Either side of a toy loader's deck has a steel sleeve that joins two M5 legs end to end. Design the cover for it, which also offers a fixing point for accessories.

Measured from the sleeve's middle, y along its axis, z up:
- The sleeve is 20 long and 6.5 round, with a flat facing up, 4.2 above the axis and 4.4 wide. The builder slides it in by hand.
- Two M3 screws enter the flat at y = ±5.25. Their heads are 4 across and stand 8.5 to 10.7 above the axis.
- The legs come in from both ends. Their nuts face the cover at y = ±11.1.
- An upright M3 accessory screw, 6.1 outboard of the axis, must hold without a nut.
- It carries only light accessories, indoors.
- 40,000 a year.

Hardly any load and a screw that must hold without a nut point to moulded PP, in which an M3 screw forms its own thread.

The shell is 22.2 long, to fill the gap between the nuts. Its pocket leaves 0.12 mm round the sleeve and widens with the draft, so the sleeve slides in by hand. A shoulder at the far end stops it but lets the leg through. The flat in the pocket keeps the sleeve's holes facing up. Over each hole stands a tower with a 4.05 mm bore. The screw heads fit in these and keep the cover from sliding off. The pocket and the leg's way are drawn from the two ends by slides.

The accessory hole is 2.6 mm and sits in a T-shaped lug 5.6 high. The neck is 5 wide, which leaves only 1.2 mm beside the hole, and the 9 mm bar across its end puts more plastic on both sides of the thread. Toward the tip, the bar's hollow face leaves 1.0 mm.

CAD program (CadQuery, mm):

```python
"""Side connector. Its T-shaped lug points to -X."""

import math
import cadquery as cq

M5_NUT = 4.7
DRAFT, EDGE_R = 0.6, 0.4
HOLE_PITCH = 10.5  # between the sleeve's two tapped holes
BARREL_D, FLAT_AT, FLAT_W, FLAT_R = 6.5, 4.2, 4.4, 0.5
SLEEVE_L = 20
LEAD_IN = 0.3
LEG_PITCH = 13
SADDLE_SEAT = 2.7
CLIP_BASE = BARREL_D / 2 + SADDLE_SEAT  # from the axis of the upright post that the legs clamp to the seat of their nuts
POCKET_PLAY = 0.12
GRIP_BORE = 2.6  # an M3 rod or screw forms its own thread in it and has no play
LUG_HOLE_AT = 6.5
BLOCK_SECTION = [(4.7, 0), (4.5, 2.5), (2.9, 5.4), (-2.9, 5.4), (-4.5, 2.5), (-4.7, 0), (-4.5, -2.1), (-2.1, -4.6), (2.1, -4.6), (4.5, -2.1)]
TOWER_D, TOWER_BORE, TOWER_TOP, TOWER_R = 5.8, 4.05, 10.5, 0.3
TEE_TIP, TEE_W, TEE_BAR, TEE_NECK, TEE_H = 8.8, 9, 3.2, 5, 5.6
TEE_HOLLOW, TEE_HOLLOW_R = 0.4, 6  # the bar's face is hollow between its ends
WHEELBASE = 56.5
MID_Y = WHEELBASE / 2
POST_Y = MID_Y - LEG_PITCH / 2
BLOCK_L = 2 * (POST_Y - CLIP_BASE - M5_NUT)


def lean(depth, degrees=DRAFT):
    """How far a drafted face moves in over that depth."""
    return depth * math.tan(math.radians(degrees))


def barrel_section(plane, grow=0.0):
    """The section of every sleeve and barrel, with its flat toward the plane's +Y."""
    r, corner, x, y = BARREL_D / 2 + grow, FLAT_R + grow, FLAT_W / 2 - FLAT_R, FLAT_AT - FLAT_R
    rise = math.atan2(y, x) - math.acos((r - corner) / math.hypot(x, y))
    low = (r * math.cos(rise), r * math.sin(rise))
    high = (x + corner * math.cos(rise), y + corner * math.sin(rise))
    return (
        plane.moveTo(*low)
        .threePointArc((0, -r), (-low[0], low[1]))
        .lineTo(-high[0], high[1])
        .tangentArcPoint((-x, y + corner), relative=False)
        .lineTo(x, y + corner)
        .tangentArcPoint(high, relative=False)
        .close()
        .val()
    )


def block_rooms():
    """Along Y: the pocket that a sleeve slides into from +Y, and the front leg's way through the shoulder that stops it.
    This cover's pocket has no ribs, so the sleeve has a little play in it."""
    end, floor = BLOCK_L / 2, -SLEEVE_L / 2 - POCKET_PLAY
    wide = POCKET_PLAY + lean(end - floor)
    rooms = []
    for rows in ([(floor, POCKET_PLAY), (end - LEAD_IN, wide), (end, wide + LEAD_IN / 2)], [(floor, -LEAD_IN), (-end, POCKET_PLAY)]):
        sections = [barrel_section(cq.Workplane("XZ", origin=(0, y, 0)), grow) for y, grow in rows]
        rooms.append(cq.Solid.makeLoft(sections, True))
    return rooms


def block():
    """A shell for one sleeve along Y, with a tower over each of its tapped holes."""
    section = (
        cq.Sketch()
        .polygon([*BLOCK_SECTION, BLOCK_SECTION[0]])
        .vertices("not (>X or <X)")
        .fillet(1.2)
    )
    shell = (
        cq.Workplane("XZ")
        .placeSketch(section)
        .extrude(BLOCK_L / 2, both=True)
        .faces("<Y or >Y")
        .edges()
        .fillet(EDGE_R)
    )
    height = TOWER_TOP - FLAT_AT + 1
    tower = (
        cq.Workplane(obj=cq.Solid.makeCone(TOWER_D / 2 + lean(height, 1), TOWER_D / 2, height))
        .faces(">Z")
        .edges()
        .fillet(TOWER_R)
    )
    bore = cq.Workplane(obj=cq.Solid.makeCone(TOWER_BORE / 2, TOWER_BORE / 2 + lean(height), height))
    for y in (-HOLE_PITCH / 2, HOLE_PITCH / 2):
        at = (0, y, FLAT_AT - 1)
        shell = shell.union(tower.translate(at)).cut(bore.translate(at))
    for room in block_rooms():
        shell = shell.cut(cq.Workplane(obj=room))
    return shell


shell = block()
root = BLOCK_SECTION[0][0] - 0.7
bar_x, bar_y = TEE_BAR / 2 - TEE_TIP, (TEE_W - TEE_BAR) / 2
tee = (
    cq.Workplane("XY")
    .moveTo(-root, TEE_NECK / 2)
    .lineTo(TEE_BAR - TEE_TIP, TEE_NECK / 2)
    .lineTo(TEE_BAR - TEE_TIP, bar_y)
    .threePointArc((bar_x, TEE_W / 2), (-TEE_TIP, bar_y))
    .lineTo(-TEE_TIP, -bar_y)
    .threePointArc((bar_x, -TEE_W / 2), (TEE_BAR - TEE_TIP, -bar_y))
    .lineTo(TEE_BAR - TEE_TIP, -TEE_NECK / 2)
    .lineTo(-root, -TEE_NECK / 2)
    .close()
    .extrude(TEE_H / 2, taper=2)
    .faces(">Z")
    .edges("not >X")
    .fillet(0.9)
)
hollow = cq.Solid.makeCone(
    TEE_HOLLOW_R, TEE_HOLLOW_R + lean(TEE_H / 2, 2), TEE_H / 2, pnt=cq.Vector(TEE_HOLLOW - TEE_TIP - TEE_HOLLOW_R, 0, 0)
)
lug_hole = cq.Solid.makeCone(
    GRIP_BORE / 2, GRIP_BORE / 2 + lean(TEE_H / 2), TEE_H / 2, pnt=cq.Vector(TEE_HOLLOW - LUG_HOLE_AT, 0, 0)
)
tee = tee.cut(cq.Workplane(obj=hollow)).cut(cq.Workplane(obj=lug_hole)).mirror("XY", union=True)

result = shell.union(tee)
```
